The ring that draws two halves of a hand-closed connector together needs designing. Put zero at the plug's stop face, plus toward the mating half.

On the plug, a 15.2 mm shoulder runs from 0 to -2.5, then a 13 mm journal to a retaining face at -5.1. The ring goes on from behind and must turn freely between shoulder and face.

On the other half, a 15.2 mm tube carries a right-hand thread: 17.2 mm crest, 3.5 mm lead, teeth 1.8 mm wide at the root and 1.0 mm at the crest. When closed, its tooth centres lie between +2.4 and +10.3. Small pips near the tube's rim measure 15.5 mm across. A 22.5 mm collar stands at +12.

The joint must hold 310 N and pass a 26 mm hole. Fingers may be wet. Use V-0 plastic. Our moulds cannot unscrew a core. Volume is 20,000 a year.

Without an unscrewing core, a full inside thread cannot be released. I split it into three 54° lengths, each a third of a lead further along, and leave the ring open behind each one. A straight-pull core reaches through those gaps. Their sides lean 3° so that the steel shuts cleanly.

Between the gaps, three lips of 13.3 mm bore and 2 mm thickness catch the shoulder. They are the weakest section: 310 N x 1.6 mm / 17.9 mm³ = 28 MPa, acceptable in V-0 PA6-GF30.

The thread's 15.8 mm crest clears the pips and overlaps the mating thread by 0.7 mm a side. Ramps at the ends of each length let it ride over the pips if the ring sits off centre.

End play totals 0.6 mm. Ten ribs on the 21 mm body give wet fingers a grip and bring it to 23 mm, inside the 26 mm hole.

The model, in FreeCAD:

```python
"""Coupling ring."""

import FreeCAD as App
import Part
from FreeCAD import Vector
from math import cos, radians, tan

SHROUD_D = 15.2
PLAY = 0.2
DRAFT = 0.55
LEAD = 3.5
THREAD_ROOT = 1.9
THREAD_CREST = 1
SHOULDER_T = 2.5
RING_D, RING_BODY_D, RING_BORE, RING_FRONT, GRIPS, GRIP_W, GRIP_L = 23, 21, 17.6, 8.5, 10, 1.8, 12
LIP_D, LIP_T, LUGS, LUG_ARC, LUG_AT = 13.3, 2, 3, 54, 4.4  # three lengths of thread with three lips between them
LUG_BORE, RAMP_R, RAMP_DEEP = 15.8, 2, 0.3  # the thread's crest clears the shroud's pips, and its ends ride over them
SHUT_OFF, OVERRUN = 3, 10  # degrees: the lean of the gaps between the lips; thread drawn past each end, and trimmed
RING_REAR = -SHOULDER_T - PLAY - LIP_T

ORIGIN, Z_AXIS = Vector(0, 0, 0), Vector(0, 0, 1)


def turned(corners):
    """Revolves an outline of (diameter, z) about Z."""
    points = [Vector(d / 2, 0, z) for d, z in corners]
    return Part.Face(Part.makePolygon(points + points[:1])).revolve(ORIGIN, Z_AXIS, 360)


def frustum(lower, upper):
    """A solid with flat sides between two outlines."""
    outlines = [lower, upper]
    for i in range(len(lower)):
        outlines.append([lower[i - 1], lower[i], upper[i], upper[i - 1]])
    faces = [Part.Face(Part.makePolygon(points + points[:1])) for points in outlines]
    return Part.Solid(Part.Shell(faces))


def ridge(root_d, crest_d, z, turns):
    """A length of the right-hand coupling thread, from the X axis at height z."""
    sunk = root_d + (root_d - crest_d) / 10
    points = [
        Vector(sunk / 2, 0, -THREAD_ROOT / 2),
        Vector(crest_d / 2, 0, -THREAD_CREST / 2),
        Vector(crest_d / 2, 0, THREAD_CREST / 2),
        Vector(sunk / 2, 0, THREAD_ROOT / 2),
    ]
    profile = Part.makePolygon(points + points[:1])
    helix = Part.Wire(Part.makeHelix(LEAD, LEAD * turns, root_d / 2))
    return helix.makePipeShell([profile], True, True).translated(Vector(0, 0, z))


def lug_place(lug):
    """Where a length of the ring's thread starts."""
    return App.Placement(Vector(0, 0, LUG_AT + lug * LEAD / LUGS), App.Rotation(Z_AXIS, lug * 360 / LUGS))


def lug_room():
    """A wedge from a length of thread back between two lips; the mould's halves shut on each other along its leaning sides."""
    length = RING_FRONT - RING_REAR
    half = radians(LUG_ARC / 2)

    def section(z):
        grow = -z * tan(radians(SHUT_OFF))
        near = LIP_D / 2 * cos(half) - grow
        far = RING_D * cos(half) + grow
        near_y, far_y = [x * tan(half) + grow / cos(half) for x in (near, far)]
        return [Vector(near, -near_y, z), Vector(far, -far_y, z), Vector(far, far_y, z), Vector(near, near_y, z)]

    return frustum(section(-length), section(LEAD)).rotated(ORIGIN, Z_AXIS, LUG_ARC / 2)


def front_edges(shape):
    """The edges of the front face, from the bore outwards."""
    edges = [e for e in shape.Edges if abs(e.CenterOfMass.z - RING_FRONT) < 1e-5]
    return sorted(edges, key=lambda e: e.Length)


lip, room = RING_REAR + LIP_T, lug_room()
thread = (
    ridge(RING_BORE, SHROUD_D + 2 * PLAY, -LEAD * OVERRUN / 360, (LUG_ARC + 2 * OVERRUN) / 360)
    .rotated(ORIGIN, Z_AXIS, -OVERRUN)
    .common(room)
)

ring = turned([(LIP_D, RING_REAR), (RING_BODY_D, RING_REAR), (RING_BODY_D - 0.4, RING_FRONT),
               (RING_BORE + 0.1, RING_FRONT), (RING_BORE - 0.15, lip), (LIP_D, lip)])
ring = ring.makeFillet(0.9, [front_edges(ring)[-1]])
ring = ring.makeFillet(0.3, [front_edges(ring)[0]])

corners = [(-1, -1), (1, -1), (1, 1), (-1, 1)]
grip_x, grip_y = (RING_D - RING_BODY_D) / 2, GRIP_W / 2
slope = GRIP_L * tan(radians(DRAFT))
grip = frustum(
    [Vector(x * grip_x, y * grip_y, 0) for x, y in corners],
    [Vector(x * (grip_x - slope), y * (grip_y - slope), GRIP_L) for x, y in corners],
)
# the outer face's edges, but for the one at the rear
grip = grip.makeFillet(0.4, [e for e in grip.Edges if e.CenterOfMass.x > 0.1 and e.CenterOfMass.z > 0.1])
grip = grip.translated(Vector(RING_BODY_D / 2, 0, RING_REAR))
ring = ring.multiFuse([grip.rotated(ORIGIN, Z_AXIS, i * 360 / GRIPS) for i in range(GRIPS)])

for place in map(lug_place, range(LUGS)):  # behind each length of thread the flange is open, and the bore has its draft the other way
    z = place.Base.z
    opening = turned([(0, RING_REAR), (RING_BORE + 0.3, RING_REAR), (RING_BORE + 0.1, z), (0, z)])
    opening = opening.rotated(ORIGIN, Z_AXIS, 90)  # keeps the cone's seam out of the gaps
    ring = ring.cut(opening.common(room.transformed(place.toMatrix())))
    ring = ring.fuse(thread.transformed(place.toMatrix()))

# the thread's crest, with a ramp at both ends of each length
crest = Part.makeCylinder(LUG_BORE / 2, RING_FRONT)
# drawn on the -X side, so that each ramp's seam faces the axis
ramp = Part.makeCylinder(RAMP_R, RING_FRONT, Vector(-(LUG_BORE / 2 + RAMP_DEEP - RAMP_R), 0, 0))
crest = crest.multiFuse([
    ramp.rotated(ORIGIN, Z_AXIS, 180 + end + lug * 360 / LUGS)
    for end in (0, LUG_ARC)
    for lug in range(LUGS)
])

result = ring.cut(crest).removeSplitter()
Part.show(result)
```
